A propeller guard is pushed up onto a quadcopter's arm from below, and this part holds it there until a thumb releases it with no more than 10 N. The datum is a screw point for a 2.2 mm screw on the guard's flat side face; the arm's flank lies 0.2 mm behind that plane, and its square top edge is 16 mm higher. The guard leaves a gap 14.6 mm wide that starts 4 mm below the screw, each latch holds under 50 g against vibration and knocks, and 600 are needed a year.

A single springy leaf with a barb does the job without a separate spring. PA12 bends far enough, and I sinter it lying on its side so that the layers run along the leaf and not across it.

The leaf is 14 mm wide and 1.6 mm thick. Its barb stands out 1.3 mm, so it hooks 1.1 mm over the arm's edge. Opening it takes 3 x 1,700 x 4.8 x 1.3/16³ = 8 N at about 1.2% strain, which suits a thumb and the nylon.

Above the barb a 2.5 mm long ramp lets the arm push the leaf aside as the guard goes on. The underside of the barb is square, so a downward pull does not cam it open. Printed arms and guards vary a little, so the screw hole is a slot 3 mm high: the barb is set against the arm's edge before the screw is tightened.

CAD program (OpenSCAD, mm):

```openscad
// Latch.
// A leaf with a barb toward +y, screwed on at its origin; the slot sets the
// barb against its edge. It opens with 8 N at its head.

$fn = 96;

LATCH_REACH = 16;
LATCH_BARB = 1.3;
LATCH_W = 14;
LATCH_T = 1.6;
eps = 0.01;

// Rectangle of w x h with corner radius r, centred on the origin.
module rounded_rectangle(w, h, r) {
    offset(r = r)
        square([w - 2 * r, h - 2 * r], center = true);
}

module latch() {
    top = LATCH_REACH;

    difference() {
        rotate([90, 0, 90])
            linear_extrude(height = LATCH_W, center = true)
                polygon([
                    [0, -2.6],
                    [0, top],
                    [LATCH_BARB, top],
                    [LATCH_BARB, top + 0.5],
                    [0, top + 3],
                    [-LATCH_T, top + 3],
                    [-LATCH_T, -2.6]
                ]);

        // Screw slot
        rotate([90, 0, 0])
            translate([0, 0, -eps])
                linear_extrude(height = 2 + eps)
                    rounded_rectangle(2.4, 3, 1.15);
    }
}

latch();
```
